A 1.5 kg sensor pod hangs from one side of a drone's gimbal, and this rotating shaft carries and tilts it. From the drive's output face, going in, the shaft takes a 17 mm bore bearing at 0 to 5 mm, a motor rotor of 16 mm bore at 10 to 22 mm and a 15 mm bore bearing at 27 to 32 mm, then a 5 mm high nut that preloads both. On the other side the pod's plate lies 6 mm outside the face, with M3 screws at (±25, ±9), and a 2.5 mm stop pin stands 20 mm off the axis, at (20, 0). Leads of 3 and 1.5 mm pass through the middle in a 9 mm bush. The pod's weight acts up to 100 mm outside the face and doubles in a 2 g landing; the motor peaks at 0.45 N m. Needed: 40 a year, in salt damp.

Two bearings and a rotor have to run true on a hollow, overhung shaft. It is turned from 7075-T6 with all seats cut in one clamping, then anodised against the salt; the seats' sizes hold after anodising.

The diameters step down from the flange, 17.01, 15.96 and 15.01 mm, so every ring goes on from the far end: the rotor slides on and is bonded, the bearings are pressed on, 0.01 mm tight. An M14 x 1 thread follows. Its relief starts just inside the small bearing, so the nut bears on the ring and not on a shoulder.

A flange 62 mm across and 5 mm thick leaves 1 mm to the drive's face and takes four M3 threads for the pod, plus a press hole for the stop pin. A small step beside the big bearing touches only its inner ring.

The 9 mm bore takes the leads' bush and flares to 13 mm at the pod, where they bend away. At 2 g the pod gives 1.5 x 19.6 x 0.1 = 2.9 N m; over the 17 mm seat's 444 mm³ that is under 7 MPa.

CAD program (CadQuery, mm):

```python
"""Tilt shaft."""

import cadquery as cq

B6803 = (17, 26, 5, 19.9)
B6802 = (15, 24, 5, 17.9)
DRIVE_D = 62
FLANGE_T = 5
FLANGE_GAP = 1
SHAFT_BORE = 9
ROTOR_BORE = 16
ROTOR_Z = 10
CAP_FLOOR = 32
NUT_THREAD = 14
NUT_H = 5
FLANGE_SCREWS = [(x, y) for x in (25, -25) for y in (9, -9)]
STOP_R = 20
STOP_PIN_D = 2.5
OUTPUT = FLANGE_GAP + FLANGE_T
TIGHT = 0.02


def lathe(*corners):
    """A half section (radius, z) revolved about z."""
    return cq.Workplane("XZ").polyline(corners).close().revolve(360, (0, 0, 0), (0, 1, 0))


r, hole, top = DRIVE_D / 2, SHAFT_BORE / 2, CAP_FLOOR + NUT_H
big, rotor, small, thread = (B6803[0] + 0.01) / 2, (ROTOR_BORE - 0.04) / 2, (B6802[0] + 0.01) / 2, NUT_THREAD / 2

shaft = lathe(
    (hole + 2, -OUTPUT), (r - 0.5, -OUTPUT), (r, 0.5 - OUTPUT), (r, -FLANGE_GAP),
    (big + 1.2, -FLANGE_GAP), (big + 1.2, 0), (big, 0), (big, ROTOR_Z - 0.3), (big - 0.3, ROTOR_Z),
    (rotor, ROTOR_Z), (rotor, 24), (small, 25), (small, CAP_FLOOR - 0.8),
    (thread - 0.7, CAP_FLOOR - 0.8), (thread - 0.7, CAP_FLOOR + 0.7), (thread, CAP_FLOOR + 0.7),
    (thread, top - 0.7), (thread - 0.7, top), (hole + 0.8, top), (hole, top - 0.8), (hole, 2 - OUTPUT),
)

result = (
    shaft.copyWorkplane(cq.Workplane("XY"))
    .pushPoints(FLANGE_SCREWS)
    .hole(3)
    .pushPoints([(STOP_R, 0)])
    .hole(STOP_PIN_D - TIGHT)
)
```
